Between the fixed tube of a pool cleaner and the pipe that turns with its hose, a bearing face is needed that suction loads with up to 48 N. It lies on the tube's end, which is 39.2 mm outside with a 28.6 mm mouth; the turning flange above is 37 mm across with a 27.6 mm bore; a nut round both has a 41.1 mm bore, a thread below with crests at 39.6 mm, and a step above, 37.7 mm inside, that comes down on the piece as the nut is tightened. When the nut is off, the piece must stay in it and keep the pipe from falling out; it runs wet in chlorinated water, and 50,000 are used a year.

HDPE slides well on ASA when wet, takes up hardly any water and is cheap to mould.

The outside is 40.8 mm. That is 1.2 mm more than the thread's crests, so the washer is clicked in past the thread and then stays behind it, with the pipe trapped above.

The nut's step clamps the rim on the tube's end, outside the 37 mm flange. Tightening the nut therefore fixes the washer but doesn't pinch the pipe.

The bore is 28.6 mm, flush with the tube's mouth. The flange bears between that and about 36.2 mm, some 390 mm², so 48 N gives 0.12 MPa. At a friction of 0.2 the drag is about 48 · 0.2 · 16 = 0.15 N·m, and only at the suction peaks.

It is 2 mm thick, with a small chamfer on the upper edge, and comes from a two-plate mould.

CAD program (build123d, mm):

```python
"""Thrust washer. Carries the swivel under suction; the hand nut clamps its rim on the outer tube"""

from build123d import *

TUBE_MOUTH = 28.6
WASHER_D, WASHER_T = 40.8, 2  # wider than the crests of the hand nut's thread, behind which it is captive


def turned(*points):
    """A half section (r, z) revolved about Z."""
    with BuildPart() as part:
        with BuildSketch(Plane.XZ):
            with BuildLine():
                Polyline(*points, close=True)
            make_face()
        revolve(axis=Axis.Z)
    return part.part


bore, outer = TUBE_MOUTH / 2, WASHER_D / 2

result = turned((bore, 0), (outer, 0), (outer, WASHER_T - 0.3), (outer - 0.3, WASHER_T), (bore, WASHER_T))
```
